A gripper's jaws reach their drive through slots in the floor of a rail. Each slot needs a cover that travels with its jaw and keeps out a 1 mm wire at every position. Datum: the rail's middle.
- Slot: x = 3 to 34, 5.6 wide, centred at y = -4.
- Jaw neck through it: 10 x 5 with round ends, from x = 3.5–13.5 closed to 23.5–33.5 open, and 0.5 further at each stop.
- Channel 18 wide, with corners of radius 0.5 at its floor; the rail ends at x = 55.
- Height between floor and slider: 0.7.
- The other jaw has the same arrangement half a turn round, and its cover moves the opposite way at the same time.
- 2,400 a year, dry rooms, up to 80 mm/s.

There is only 0.7 mm of height, so a folding cover is out and a flat strip is left: spring steel 0.5 thick, laser-cut, tumbled and blackened. Spring steel springs back if it is bent in handling, where a soft strip would stay kinked and rub.

The neck carries it by a hole with 0.15 play all round. The strip is 54 long. With the jaw open it lies from x = 1 to 55, and closed from -19 to 35, so even on the stops, and with that play, it overlaps the slot's end by 0.35 or more.

Closed, both shutters reach past the rail's middle, so each has its own half of the channel. At 8.1 wide, from y = -8.4 to -0.3 when centred and square on its neck, it clears the wall and the other shutter by 0.6, and the radius at the wall's foot by 0.1, and covers the slot's sides by 0.9 at least. The play also lets it turn, by up to 1.6°, until an end touches the wall. It still covers the slot's sides by 0.3 then, but the inner ends can cross the middle by up to 0.5 each and meet as the jaws close. Corners of 1.5 make them push each other aside instead of catching.

CAD program (build123d, mm):

```python
"""Shutter, for the jaw on the +x side.

x = 0 is the jaw's middle, at 38 from the rail's middle when open and 18 when closed.
y = 0 is the rail's middle, and z = 0 the channel's floor.
"""

from build123d import *

NECK_X, NECK_Y, NECK_W = (-14.5, -4.5), -4, 5
SHUTTER_X, SHUTTER_Y, SHUTTER_T, SHUTTER_R, SHUTTER_PLAY = (-37, 17), (-8.4, -0.3), 0.5, 1.5, 0.15  # each covers its slot over the whole travel


def window(x0, x1, y0, y1, r=0):
    """A rectangle between limits, with corners of radius r."""
    with BuildSketch() as outline:
        with Locations(((x0 + x1) / 2, (y0 + y1) / 2)):
            if 2 * r >= min(x1 - x0, y1 - y0) - 1e-6:
                SlotOverall(max(x1 - x0, y1 - y0), 2 * r, rotation=90 * (y1 - y0 > x1 - x0))
            elif r:
                RectangleRounded(x1 - x0, y1 - y0, r)
            else:
                Rectangle(x1 - x0, y1 - y0)
    return outline.sketch


def neck_section(play=0):
    r = NECK_W / 2 + play
    return window(NECK_X[0] - play, NECK_X[1] + play, NECK_Y - r, NECK_Y + r, r)


with BuildPart() as shutter:
    with BuildSketch():
        add(window(*SHUTTER_X, *SHUTTER_Y, SHUTTER_R))
        add(neck_section(SHUTTER_PLAY), mode=Mode.SUBTRACT)
    extrude(amount=SHUTTER_T)

result = shutter.part
```
